- Needed: 300,000 a year, for a 1000 V DC fuse holder that carries 30 A.
- The part joins the fuse's inner cap to a screw terminal below it.
- Positions are x from the holder's middle and z from its underside, in mm.
- The cap is 10.3 diameter and 10 long. Home, its end face is centred at (22.4, 37.9) and its axis falls 10° toward +x. It arrives moving mostly toward +x, and leaves the same way.
- The cap must meet no snap: another contact holds the fuse in place.
- A case wall starts at x 29.1, so the link down to the terminal runs inboard of it.
- At the terminal, the conductor sits at z 22.4 under a screw at x 34.5, in a clamp 9 wide and 8 long.
- A steel spring, 5.5 wide, straddles the contact from behind and adds force.
- Air reaches 60 °C.

Because the cap comes in mostly endwise, two plain flat jaws suit it; the lips of curved seats would catch its edge. They open toward the fuse, 6 mm wide, with 22° flares at the mouth.

The jaws stand 10.05 mm apart near their tips and lean in by 1°. The 10.3 mm cap moves each by 0.125 mm and brings it nearly parallel to the cap's side. The strain is 1.5 × 0.8 × 0.125/10.6² = 0.13%, about 160 MPa. Half-hard copper yields at 180 MPa or more, so it springs back; soft copper would stay spread. The steel spring keeps up the force when warm copper relaxes.

The strip is silver-plated, half-hard ETP copper, 0.8 mm thick, stamped and bent in a progressive die. From the jaws it runs straight down at x 27.7 to 28.5, then turns out along the terminal to x 39.1. This tail is 8 mm wide, which gives 4.7 A/mm² at 30 A.

CAD program (OpenSCAD, mm):

```openscad
// Short clip. Its cap comes in endwise and bends the jaws just so far that they lie flat along it.
// Drawn with the jaws pointing up. The program's z runs toward the holder's -x, from x 28.5 at the strip's back;
// its x runs up the holder, from z 37.8 at the jaws' middle.

$fn = 96;

half_width = 9;
tail_z = 22.4;
tail_width = 8;
tail_end = 39.1;
clip_t = 0.8;
clip_r = 1;
jaw_width = 6;
jaw_gap = 10.05;
jaw_corner = 1.2;
flare = 22;
flare_length = 1.8;
jaw_reach = 11;
jaw_lean = 1;
stem_x = 28.5;
short_clip_z = 37.8;

function way(angle, length = 1) = length * [cos(angle), sin(angle)];

function both_sides(half) = [
    for (i = [len(half) - 1 : -1 : 0]) [-half[i].x, half[i].y],
    each half
];

// Unit normal to the left of the way from a to b.
function normal(a, b) = let (v = b - a) [-v.y, v.x] / norm(v);

// Arc round corner b, a distance d to the left of a middle line with radius r.
function bend(a, b, c, r, d) =
    let (
        n = normal(a, b),
        m = normal(b, c),
        side = sign(cross(n, m)),
        turn = acos(n * m),
        centre = b + side * (n + m) * r / (1 + n * m),
        start = atan2(-side * n.y, -side * n.x),
        steps = $fn / 4
    )
    [for (i = [0 : steps]) centre + way(start + side * turn * i / steps, r - side * d)];

// One edge of the strip, a distance d to the left of its middle line.
function edge(line, r, d) =
    let (last = len(line) - 1)
    [
        line[0] + d * normal(line[0], line[1]),
        for (i = [1 : last - 1]) each bend(line[i - 1], line[i], line[i + 1], r, d),
        line[last] + d * normal(line[last - 1], line[last])
    ];

// The section of bent strip along a middle line, with one inside radius.
module strip(line, t, radius) {
    left = edge(line, radius + t / 2, t / 2);
    right = edge(line, radius + t / 2, -t / 2);
    polygon([each left, for (i = [len(right) - 1 : -1 : 0]) right[i]]);
}

crest = [jaw_gap / 2 + clip_t / 2, jaw_reach];
jaw_root = [crest.x + tan(jaw_lean) * (jaw_reach - clip_t / 2), clip_t / 2];
jaws = both_sides([jaw_root, crest, crest + way(90 - flare, flare_length)]);
tail_mid = tail_z + clip_t / 2;
tail = [
    [jaw_width / 2, clip_t / 2],
    [tail_mid - short_clip_z, clip_t / 2],
    [tail_mid - short_clip_z, stem_x - tail_end]
];
corner_z = jaws[0].y - jaw_corner;

union() {
    intersection() {
        rotate([90, 0, 90])
            linear_extrude(2 * jaw_width, center = true)
                strip(jaws, clip_t, clip_r);
        rotate([90, 0, 0])
            linear_extrude(2 * half_width, center = true)
                polygon([
                    each both_sides([[jaw_width / 2, -1], [jaw_width / 2, corner_z]]),
                    [0, corner_z + jaw_width / 2]
                ]);
    }
    rotate([90, 0, 0])
        linear_extrude(tail_width, center = true)
            strip(tail, clip_t, clip_r);
}
```
